A lift motor stands beside its ball screw and turns it through a closed belt. This part carries the motor and sets the belt's tension.

Datum: screw axis, and the underside of the screw's pedestal; x runs toward the motor, in mm.
- Pedestal underside: flat to x 60, and at least 30 to each side of the axis. Four M4 threads for this part, at x 30 and 52, 24 to each side. A locknut, 18.5 across corners and 5 high, turns below it on the axis.
- Motor: NEMA 23, 57 square, upright on top of the part, shaft down, axis at x 140. Pilot 38.1; four M4 threads on a 47.14 square. 1.5 kg, 1.2 N m.
- Pulleys: tops 6 below the pedestal, pitch diameter 38.2, belt centre 18.5 below.
- The belt passes the pulley flanges with the motor about 7 nearer; tensioning needs 2.5 outward.
- Housing wall: x 174.
- A belt guard hangs from two M4 posts at x 70 and 90.
- 10 to 40 °C; 300 a year.

The motor has to slide for the belt and then stay put, within a 6 mm gap above the pulleys. A flat plate of 6061-T6, 148 x 60 x 5 mm, leaves 1 mm over them.

Four M4 screws clamp it under the pedestal through slots. These let it move 10 mm toward the screw, more than the 7 mm that the belt needs to pass the flanges, and 2.5 mm outward for tension. The near end stops 22 mm from the screw's axis, so it still clears the turning locknut by nearly 3 mm when pushed fully in. The far end keeps 1.5 mm to the housing wall when drawn fully out.

A 38.3 mm hole centres the motor on its pilot. Pretensioned, the belt may pull with 2 x 1.2 N m / 19.1 mm = 126 N, 16 mm below the plate's middle, and the motor's 15 N hang 80 mm beyond the pedestal. Together that is 3.2 N m, about 15 MPa between the slots.

Two M4 threads take the guard's posts. Milling gives a flat seat, which keeps the pulleys in line.

The part in FreeCAD (millimetres):

```python
"""Motor plate. The origin is the brief's datum, but x runs the other way here: the motor stands at -140."""

import FreeCAD as App
import Part
from FreeCAD import Vector


def both(size, about=0):
    return (about - size, about + size)


def grid(us, vs):
    return [(u, v) for u in us for v in vs]


CLEAR = {2: 2.4, 3: 3.4, 4: 4.5, 5: 5.5, 6: 6.6, 8: 9}
MOTOR_X = -140
MOTOR_PILOT_HOLE = 38.3
MOTOR_HOLES = grid(both(23.57, MOTOR_X), both(23.57))  # NEMA 23
MOTOR_PLATE_T = 5
MOTOR_PLATE_HOLES = grid([-30, -52], both(24))
MOTOR_PLATE_W, MOTOR_PLATE_END = 60, -22
BELT_SLACKEN, BELT_TAKE_UP = 10, 2.5  # the belt passes a pulley's flange once the motor is 7.2 nearer
GUARD_POSTS = grid([-90, -70], [0])


def slot(x1, x2, y, width):
    """A slot through the plate, along x, between the centres of its round ends."""
    r = width / 2
    z = -MOTOR_PLATE_T
    a, b = Vector(x1, y - r, z), Vector(x2, y - r, z)
    c, d = Vector(x2, y + r, z), Vector(x1, y + r, z)
    wire = Part.Wire([
        Part.LineSegment(a, b).toShape(),
        Part.Arc(b, Vector(x2 + r, y, z), c).toShape(),
        Part.LineSegment(c, d).toShape(),
        Part.Arc(d, Vector(x1 - r, y, z), a).toShape(),
    ])
    return Part.Face(wire).extrude(Vector(0, 0, MOTOR_PLATE_T))


def drill(x, y, d):
    return Part.makeCylinder(d / 2, MOTOR_PLATE_T, Vector(x, y, -MOTOR_PLATE_T))


half = MOTOR_PLATE_W / 2
plate = Part.makeBox(
    MOTOR_PLATE_END - (MOTOR_X - half), MOTOR_PLATE_W, MOTOR_PLATE_T,
    Vector(MOTOR_X - half, -half, -MOTOR_PLATE_T),
)
corners = [e for e in plate.Edges if abs(e.BoundBox.ZLength - MOTOR_PLATE_T) < 0.01]
plate = plate.makeFillet(4, corners)

# the belt is tensioned along these slots
cuts = [slot(x - BELT_SLACKEN, x + BELT_TAKE_UP, y, CLEAR[4]) for x, y in MOTOR_PLATE_HOLES]
cuts.append(drill(MOTOR_X, 0, MOTOR_PILOT_HOLE))
cuts += [drill(x, y, CLEAR[4]) for x, y in MOTOR_HOLES]
cuts += [drill(x, y, 4) for x, y in GUARD_POSTS]

result = plate.cut(cuts)
Part.show(result)
```
